Fingers reach behind a block plane's heel to turn this wheel, which runs on a fixed upright M7 × 1 steel stud and carries a lever's fork up and down by 10.3 mm. The stud's axis is 6.5 mm inside the heel's end. From the middle of the wheel's rim, the fork's gap is 3.2 mm high. Its prongs reach in to 5.3 mm from the axis, and its closed end comes as near as 12.2 mm. The fork leans up to 13° each way as it travels; at the bottom the tip of its upper prong dips 0.55 mm below the rim's upper face, about 6.9 mm from the axis. In a cut the fork loads the rim with about 62 N, 10 mm off the axis. There is 8.4 mm of room below the rim's middle at the bottom of travel. At the top there is 5 mm of room above it near the axis and 2.6 mm at the rim. Quantity: 20,000 a year, for dusty, damp use.

The fork decides most of this shape. The rim is 3 mm thick, for 0.2 mm of play in the gap. It is 23 mm across, which clears the fork's closed end by 0.7 mm and stands 5 mm out past the heel, where a finger can find it.

The load sits off the axis and tips the wheel with 620 N·mm. A hub, 4.5 mm up and 3 mm down from the rim's middle, gives 7.5 mm of thread, so the couple at its ends is only about 83 N. At 9.5 mm across, the hub passes inside the prongs.

I turn it from brass C360, which runs well on a steel stud and doesn't rust. Rim, hub and thread come from one chucking, so they run true to each other. The rim has a knurl slanted by 30°, and the upper face a shallow ring recess. The recess is 0.6 mm deep and takes the dipping tip of the upper prong: at the bottom of travel the leaning prongs leave only about 2.6 mm of height between them, and a plain 3 mm rim would jam.

The model, in CadQuery:

```python
"""Depth wheel. The middle of the rim is at z = 0."""

from math import cos, radians, sin
import cadquery as cq

STUD_D = 7
WHEEL_D = 23
WHEEL_T = 3
WHEEL_EDGE = 0.3
HUB_D, HUB_TOP, HUB_UNDER = 9.5, 4.5, 3
RECESS_R, RECESS_W, RECESS_ROUND, RECESS_DEPTH = 7.4, 5, 2, 0.6
KNURL_DEPTH = 0.35
WHEEL_KNURLS = 54
KNURL_SLANT = 30
KNURL_CUTTER = 1.5 * KNURL_DEPTH / sin(radians(45))


def knurl_grooves(diameter, z, height, count, slant):
    """One family of knurl grooves round the z axis, leaning by slant."""
    groove = (
        cq.Workplane("XY")
        .box(KNURL_CUTTER, KNURL_CUTTER, height / cos(radians(slant)))
        .rotate((0, 0, 0), (0, 0, 1), 45)
        .rotate((0, 0, 0), (1, 0, 0), slant)
        .val()
    )
    return (
        cq.Workplane("XY", origin=(0, 0, z))
        .polarArray(diameter / 2 + KNURL_DEPTH / 2, 0, 360, count)
        .eachpoint(lambda loc: groove.moved(loc))
    )


hub = (
    cq.Workplane("XY", origin=(0, 0, -HUB_UNDER))
    .circle(HUB_D / 2)
    .extrude(HUB_UNDER + HUB_TOP)
    .edges("%CIRCLE")
    .chamfer(WHEEL_EDGE)
)

recess_profile = (
    cq.Sketch()
    .rect(RECESS_W, RECESS_W)
    .vertices()
    .fillet(RECESS_ROUND)
    .reset()
)
recess = (
    cq.Workplane("XZ")
    .placeSketch(
        recess_profile.moved(
            cq.Location(cq.Vector(RECESS_R, WHEEL_T / 2 - RECESS_DEPTH + RECESS_W / 2, 0))
        )
    )
    .revolve(360, (0, 0, 0), (0, 1, 0))
)

wheel = (
    cq.Workplane("XY")
    .cylinder(WHEEL_T, WHEEL_D / 2)
    .edges("%CIRCLE")
    .chamfer(WHEEL_EDGE)
    .union(hub)
    .cut(recess)
    .faces(">Z")
    .workplane()
    .hole(STUD_D)
    .cut(knurl_grooves(WHEEL_D, 0, WHEEL_T + 1, WHEEL_KNURLS, -KNURL_SLANT))
)

result = wheel
```
